- Outer half of a telescopic leg rod in a walking aid. It must give 80 mm of length adjustment.
- Heights are measured up from the cuff's cross pin, a 4 mm dowel 20 mm long that must sit tight.
- The rod carries a guide bush, 7.7 mm across and 16.5 long. Fully in, a screw head under it rests on the pin, with the bush's upper edge at 20.7 mm.
- A collet stands on the top end. Its tail, 7.9 mm across, reaches 3.5 mm inside and stops the guide bush. An 8.7 mm barb on the tail must snap in and stay.
- An M12 x 1 collar screws over the top and needs 8 mm of thread.
- The cuff straddles the tube with lugs 12.4 mm apart. Its edges rock against the tube 23 mm above and below the pin.
- 9 N across the pin, 50 N along the tube; rain and sweat. 4,000 a year.

Length comes first. The guide bush's upper edge starts at 20.7 mm, travels 80, and must then meet the collet's tail, which takes 3.5 mm more. That puts the top at 104.2 mm. The foot runs 24 mm below the pin, so the rocking cuff lands on metal 1 mm before the end.

Drawn 6061-T6 tube, 12 mm outside and 8 inside, fits between the lugs, takes the thread, and guides the bush with 0.3 mm of play, so it needs no long boring job. The ends are turned, and the tube is anodised.

The top has 11 mm of M12 x 1. Inside, a groove 8.8 mm across and 2 wide catches the barb. Thread and groove together leave about 1 mm of wall. There, 9 N at a 102 mm lever gives at most about 13 MPa.

The cross hole is reamed to 3.97 mm, which grips the dowel.

The model, in CadQuery:

```python
"""Sleeve. Tube with M12 x 1 at its top, and a groove inside for the collet's barb."""

import cadquery as cq

LENGTH_TRAVEL = 80
LEAD_IN = 0.4
DOWEL_D = 4
DOWEL_BORE = 3.97
SLEEVE_D, SLEEVE_BORE, SLEEVE_FOOT = 12, 8, 24
SLEEVE_EDGE = 0.7
GUIDE_BUSH_L = 14.5
GUIDE_BUSH_FLOOR = 2
COLLET_TAIL_L = 3.5
SLEEVE_GROOVE_D, SLEEVE_GROOVE_W = 8.8, 2  # for that barb
BUTTON_HEAD = {4: (7.6, 2.2), 5: (9.5, 2.75)}
GUIDE_BUSH_TIP = GUIDE_BUSH_FLOOR + BUTTON_HEAD[4][1]
SLEEVE_TOP = DOWEL_D / 2 + GUIDE_BUSH_TIP + LENGTH_TRAVEL + GUIDE_BUSH_L + COLLET_TAIL_L

r, bore = SLEEVE_D / 2, SLEEVE_BORE / 2
tube = (
    cq.Workplane("XZ")
    .polyline([
        (bore, -SLEEVE_FOOT),
        (r - LEAD_IN, -SLEEVE_FOOT),
        (r, LEAD_IN - SLEEVE_FOOT),
        (r, SLEEVE_TOP - SLEEVE_EDGE),
        (r - SLEEVE_EDGE, SLEEVE_TOP),
        (bore, SLEEVE_TOP),
    ])
    .close()
    .revolve(360, (0, 0, 0), (0, 1, 0))
)
groove = (
    cq.Workplane("XY", origin=(0, 0, SLEEVE_TOP - COLLET_TAIL_L))
    .circle(SLEEVE_GROOVE_D / 2)
    .extrude(SLEEVE_GROOVE_W)
)
dowel_hole = cq.Workplane("XZ").circle(DOWEL_BORE / 2).extrude(SLEEVE_D, both=True)

result = tube.cut(groove).cut(dowel_hole)
```
